A sampling probe, a stainless tube 2.4 mm outside, drops from above through a 2.5 mm hole in a plastic slider and needs a stop at its top end that sets its depth the same way each time it is changed. The slider's hole has a mouth 3.1 mm wide, a fixed cap beside it leaves about 3 mm of room round the probe's axis, and the slider may lift the probe by this stop with up to 7 N. It lives among splashes of dilute acid and rinse water; 300 a year.

A ring fixed to the tube for good keeps the depth, where a clamped one could be set wrong. I turn it from stainless 316, like the probe, so the pair resists the acid equally and takes silver solder well.

The 2.45 mm bore leaves 0.025 mm all round the tube for the solder to creep into, and a small lead-in at the lower end helps the tube in.

At 4 mm across, the collar keeps about 1 mm from the cap. It still covers the slider's 3.1 mm mouth: the ring between them is 5 mm², so 7 N presses on the plastic with 1.4 MPa.

The 4 mm height gives the joint roughly 28 mm² of solder, which 7 N loads with 0.25 MPa. It also gives fingers something to hold when the probe is drawn out.

CAD program (CadQuery, mm):

```python
"""Probe collar. Silver-soldered flush with the probe's top."""

import cadquery as cq

LEAD_IN = 0.3
PROBE_D = 2.4
PROBE_COLLAR, PROBE_COLLAR_BORE = (4, 4), PROBE_D + 0.05  # diameter and height; it stands on the slider and sets the probe's depth

# A fitted bore with its lead-in.
result = (
    cq.Workplane("XY")
    .circle(PROBE_COLLAR[0] / 2)
    .circle(PROBE_COLLAR_BORE / 2)
    .extrude(PROBE_COLLAR[1])
    .faces("<Z")
    .edges(cq.selectors.RadiusNthSelector(0))
    .chamfer(LEAD_IN)
)
```
